Three folding arms and a mast meet in this piece, at the foot of a microphone frame. Datum: the mast's axis and the plane of the arm hinges.

- Arms at 90°, 210° and 330°: plastic forks with a 12 mm gap, 24 mm deep from the pin, on 12.65 mm pins at 52 mm radius. A fork's back sweeps 14.5 mm round its pin as the arm rises 65°.
- Each arm carries a microphone 241 mm from its pin, which may move no more than 1 mm sideways from play here.
- Mast: 25.4 mm across, coming from above, its end 0.5 mm below the hinge plane, with three M3 threads at 9.8 mm radius at the arm angles. A 3.5 mm screw hangs out of it on the axis.
- Support at 30°, 150° and 270°, 33 mm radius: soft bushings from above and below, with 12.7 mm necks 7.5 mm long and 26.5 mm flanges.

A blocked arm pulls on its pin with about 40 N. One a year.

HDPE is light and ample for 40 N, and for a single piece I mill it from plate. The outline is a triangle with its corners at the bushings. Each corner is a 13 mm radius about the bushing's centre, so the flange is carried almost to its edge.

The plate is 19 mm thick. That holds two 7.5 mm necks, and leaves 3.2 mm of material above and below each pin hole.

Lugs 11.6 mm wide stand out from the flat sides into the forks. Their holes are 12.6 mm, a light press on the pins, so the forks turn and the pins can't tilt in the lugs. A running fit of 0.15 mm over 11.6 mm would move the microphone 3 mm.

The mast sits in a 25.5 mm seat 10 mm deep. Three screws come up from counterbores 3.5 mm deep, which leaves 5.5 mm under their heads. An 8 mm hole clears the hanging screw.

The part in OpenSCAD (millimetres):

```openscad
// Hub. Z = 0 is its underside; the plane of the arm hinges lies at Z = 9.5.

$fn = 96;

eps = 0.01;
LEAD_IN = 0.5;  // chamfer on the mast's seat and on the bushing and pin holes
CLEARANCE_HOLE = 3.4;  // M3
BUSH_NECK_D = 12.7;
ARM_ANGLES = [330, 210, 90];
BOLT_ANGLES = [30, 150, 270];
BOLT_R = 33;
HUB_T = 19;
HUB_CORNER_R = 13;
HUB_LUG_R = 64;
HUB_FILLET = 5;
LUG_W = 11.6;
LUG_CORNER = 1;
ROOT_R = 52;
ROOT_EYE = 12.6;  // the root pins are a light press in the hub and the forks turn on them, so the arms don't rattle sideways
// lower mast's seat and the lead screw's way
SEAT_D = 25.5;
SEAT_DEPTH = 10;
TAIL_HOLE = 8;
HUB_CBORE_D = 6;
HUB_CBORE_DEPTH = 3.5;
MAST_SCREW_R = 9.8;

// A flat-bottomed hole up from a face at Z = 0, with a 45 degree lead-in.
module bore(d, depth, lead_in = 0) {
    translate([0, 0, -eps])
        cylinder(d = d, h = depth + eps);
    if (lead_in > 0)
        translate([0, 0, -eps])
            cylinder(r1 = d / 2 + lead_in + eps, r2 = d / 2, h = lead_in + eps);
}

// A through hole with a lead-in at each mouth.
module bore_through(d, depth) {
    bore(d, depth + eps, LEAD_IN);
    translate([0, 0, depth])
        mirror([0, 0, 1])
            bore(d, depth / 2, LEAD_IN);
}

// Three hinge lugs on the sides of a triangle.
module lugs(lug_r) {
    for (a = ARM_ANGLES)
        rotate(a)
            offset(r = LUG_CORNER)
                offset(delta = -LUG_CORNER)
                    translate([0, -LUG_W / 2])
                        square([lug_r, LUG_W]);
}

module hub_outline() {
    offset(r = -HUB_FILLET)
        offset(delta = HUB_FILLET)
            union() {
                hull()
                    for (a = BOLT_ANGLES)
                        rotate(a)
                            translate([BOLT_R, 0])
                                circle(r = HUB_CORNER_R);
                lugs(HUB_LUG_R);
            }
}

module hub() {
    difference() {
        linear_extrude(HUB_T)
            hub_outline();
        translate([0, 0, HUB_T])
            mirror([0, 0, 1])
                bore(SEAT_D, SEAT_DEPTH, LEAD_IN);
        bore(TAIL_HOLE, HUB_T + eps);
        for (a = BOLT_ANGLES)
            rotate(a)
                translate([BOLT_R, 0, 0])
                    bore_through(BUSH_NECK_D, HUB_T);
        for (a = ARM_ANGLES)
            rotate(a) {
                translate([MAST_SCREW_R, 0, 0]) {
                    bore(CLEARANCE_HOLE, HUB_T - SEAT_DEPTH + eps);
                    bore(HUB_CBORE_D, HUB_CBORE_DEPTH);
                }
                // pin hole across the lug
                translate([ROOT_R, LUG_W / 2, HUB_T / 2])
                    rotate([90, 0, 0])
                        bore_through(ROOT_EYE, LUG_W);
            }
    }
}

hub();
```
